Design the spring latch that holds a hot-plug power supply in its bay. Millimetres: x inward from the case's side, y toward the rear, z up from its floor.
1. It mounts inside a steel wall (inner face x 0.8) that has two countersunk 2.6 holes at y 122 and 132, z 29.3.
2. Its catch passes an opening at y 169–178.5, z above 35.9, and holds against a bay edge at y 178.5. The bay's wall is up to 0.5 from the case. It must snap in by itself.
3. It leaves through a slot in the rear panel (y 184.2–185, z above 35.9) that ends at x 15.4.
4. A thumb pad, y 201.5–212, is pushed inward with 3 to 15 N. The pad's socket is 5.3 × 1.4 and 7.5 deep, centred at x 9.2, z 33.6.
5. A mains plug, 18 wide and 28 high, centred at x 12.6, z 16.1, must block release while it is in.
6. 300,000 a year, in a server room.

One strip of half-hard 304, 0.8 thick, can be spring, catch, arm and interlock together, so a progressive die makes the whole latch.

The riveted leaf is 13.1 high at its root and tapers to 10.6, which evens out the stress. I estimate 6 to 9 N at the pad. At 9 N, 75 from the rear rivet hole, the stress across that hole is 9 × 75 / 1.12 = 600 MPa, against a yield of 760.

A level plate on the leaf's top edge carries the catch. It stands 2.5 out, with a ramp in front and a square back at y 178.1. The plate's edge is at x 11.6, so the panel's slot stops it after 3.8. Under a harder push its forward tail meets the wall, which spares the leaf.

Behind the panel the arm steps down and ends in a 4.8 blade with barbs for the pad. A finger bent down from it stands 0.3 from the plug's side, so a plugged-in cord stops the stroke.

The model, in CadQuery:

```python
"""Latch. A leaf that presses on the side wall; its level plate carries the catch, the arm and the finger that a plugged-in cord blocks."""

import math

import cadquery as cq

T, R = 0.8, 0.8  # sheet, inside radius of its bends
RO = R + T
LATCH_RIVETS = [(122, 29.3), (132, 29.3)]
RIVET_SINK = (3.6, 2.6, 90)
CATCH_Y, CATCH_OUT, LATCH_Z, LATCH_X = (169, 178.5), 2.5, 36.4, 11.6
LEAF_Y, LEAF_Z, PLATE_Y, STEP_Y = 117, 22.5, (160, 167), 187.6
FLEX_Y = 134
TAIL_Y = FLEX_Y + 0.5  # under a hard thumb the plate's tail meets the wall and spares the leaf
ARM_Z = LATCH_Z - 2 * RO
ARM_X, BLOCKER_Y, BLOCKER_Z = 4.1, (195.5, 200.5), 24.3
TAB_X = 9.2
TAB_Y = 201.5
SOCKET_W = 4.8
SOCKET_L = 7.5
BARB = 0.3
UP = (0, 0, 1)
DOWN = (0, 0, -1)
NEAR = (-1, 0, 0)
FRONT = (0, -1, 0)
BACK = (0, 1, 0)


def block(x0, x1, y0, y1, z0, z1):
    """A box between its limits."""
    return cq.Workplane("XY", origin=(x0, y0, z0)).box(x1 - x0, y1 - y0, z1 - z0, centered=False)


def round_off(body, direction, radius, *corners):
    """Fillet the edges along a direction that lie nearest to the corners."""
    edges = [body.edges(direction).edges(cq.selectors.NearestToPointSelector(corner)).val() for corner in corners]
    return body.newObject(edges).fillet(radius)


def bend(a, b, start, end, t=T, r=R):
    """A square bend about the line a-b, from one direction round to the other."""
    a, b, start, end = cq.Vector(a), cq.Vector(b), cq.Vector(start), cq.Vector(end)
    axis = start.cross(end)
    ro, c = r + t, math.sqrt(0.5)
    return (
        cq.Workplane(cq.Plane(origin=a, xDir=start, normal=axis))
        .moveTo(r, 0)
        .lineTo(ro, 0)
        .threePointArc((ro * c, ro * c), (0, ro))
        .lineTo(0, r)
        .threePointArc((r * c, r * c), (r, 0))
        .close()
        .extrude((b - a).dot(axis))
    )


root, arm_y = T + RO, STEP_Y + R + RO

leaf = (  # tapered for an even stress
    cq.Workplane("YZ", origin=(T, 0, 0))
    .polyline([(LEAF_Y, LEAF_Z), (FLEX_Y, LEAF_Z), (PLATE_Y[1], 25), (PLATE_Y[1], LATCH_Z - R), (LEAF_Y, LATCH_Z - R)])
    .close()
    .pushPoints(LATCH_RIVETS)
    .circle(RIVET_SINK[1] / 2)
    .extrude(T)
)
leaf = round_off(leaf, "|X", 1.5, (T, LEAF_Y, LEAF_Z), (T, LEAF_Y, LATCH_Z - R), (T, PLATE_Y[1], 25))
leaf_bend = bend((root, PLATE_Y[0], LATCH_Z - R), (root, PLATE_Y[1], LATCH_Z - R), NEAR, UP)

catch_end = CATCH_Y[1] - 0.4
plate = (
    cq.Workplane("XY", origin=(0, 0, LATCH_Z))
    .polyline([
        (root, TAIL_Y), (5, TAIL_Y), (LATCH_X, PLATE_Y[1]), (LATCH_X, STEP_Y), (root, STEP_Y), (root, catch_end), (-CATCH_OUT, catch_end),
        (-CATCH_OUT, CATCH_Y[1] - 1.6), (0.6, CATCH_Y[0] + 0.6), (root, CATCH_Y[0] - 1),
    ])
    .close()
    .extrude(T)
)
plate = round_off(
    plate, "|Z", 0.5,
    (-CATCH_OUT, catch_end, LATCH_Z), (root, catch_end, LATCH_Z), (root, TAIL_Y, LATCH_Z), (5, TAIL_Y, LATCH_Z),
)

step = (
    block(root, LATCH_X, STEP_Y + R, STEP_Y + RO, ARM_Z + RO, LATCH_Z - R)
    .union(bend((root, STEP_Y, LATCH_Z - R), (LATCH_X, STEP_Y, LATCH_Z - R), UP, BACK))
    .union(bend((root, arm_y, ARM_Z + RO), (LATCH_X, arm_y, ARM_Z + RO), FRONT, DOWN))
)

tab = block(
    TAB_X - SOCKET_W / 2, TAB_X + SOCKET_W / 2, TAB_Y, TAB_Y + SOCKET_L - 0.5, ARM_Z, ARM_Z + T
).edges("|Z and >Y").chamfer(0.6)
barb_foot = SOCKET_W / 2 + BARB
barb_tip = barb_foot - 2.5 / math.tan(math.radians(75))
barbs = (  # they bite into the thumb pad's socket
    cq.Workplane("XY", origin=(TAB_X, TAB_Y + 3, ARM_Z))
    .polyline([(-barb_foot, 0), (barb_foot, 0), (barb_tip, 2.5), (-barb_tip, 2.5)])
    .close()
    .extrude(T)
)
arm = (
    block(root, LATCH_X, arm_y, arm_y + 1.5, ARM_Z, ARM_Z + T)
    .union(block(ARM_X, TAB_X + SOCKET_W / 2, arm_y, TAB_Y, ARM_Z, ARM_Z + T))
    .union(tab)
    .union(barbs)
)

finger_bend = bend((ARM_X, BLOCKER_Y[0], ARM_Z - R), (ARM_X, BLOCKER_Y[1], ARM_Z - R), UP, NEAR)
finger = block(ARM_X - RO, ARM_X - R, *BLOCKER_Y, BLOCKER_Z, ARM_Z - R).edges("|X and <Z").fillet(1.5)

result = (
    leaf.union(leaf_bend)
    .union(plate)
    .union(step)
    .union(arm)
    .union(finger_bend)
    .union(finger)
)
```
